Two sealed ball bearings, 10 × 26 × 8 mm, carry a small turntable's upright shaft. They sit in one 26 mm bore. Taking the lower bearing's seat as zero, the lower bearing fills 0 to 8 mm and the upper one 39 to 47 mm, where a circlip closes the stack.

Something must keep the outer rings apart and pass the axial load from the upper to the lower. That load is about 40 N: 30 N of spring preload and the table's weight. It must not touch the inner rings or the 10 mm shaft, which turn at up to 150 rpm. It has to drop in by hand. The place is dry and sealed. We need 300 a year.

The distance between the bearings fixes the length at 31 mm. What remains is to touch only the outer rings and to slip into the bore.

The part is a plain ring, 25.8 mm outside and 22 mm inside. The outside leaves 0.1 mm all round in the 26 mm bore, so it drops in. The inside stays 6 mm clear of the shaft and well off the inner rings. Its 1.9 mm wall has an area of 143 mm², so 40 N gives 0.3 MPa, and strength does not matter.

It is turned from aluminium 6061 tube and faced to length. The faces matter most: if they are not parallel they tilt a bearing. The outer edges have 0.3 mm chamfers, to enter the bore and take off the burr.

The model, in OpenSCAD:

```openscad
// Table spacer. The lower bearing's seat lies at z = 47 here, and the upper bearing's top at 94, so the ring stands from 55 to 86.

$fn = 96;

DECK = 94;
BEARING_FLOOR = 47;
TABLE_BEARING = [10, 26, 8];

module sleeve(bore, outside, z0, z1, bevel = 0.3) {
    rotate_extrude()
        polygon([
            [bore / 2, z0],
            [outside / 2 - bevel, z0],
            [outside / 2, z0 + bevel],
            [outside / 2, z1 - bevel],
            [outside / 2 - bevel, z1],
            [bore / 2, z1]
        ]);
}

bearing = TABLE_BEARING;

sleeve(bearing[1] - 4, bearing[1] - 0.2, BEARING_FLOOR + bearing[2], DECK - bearing[2]);
```
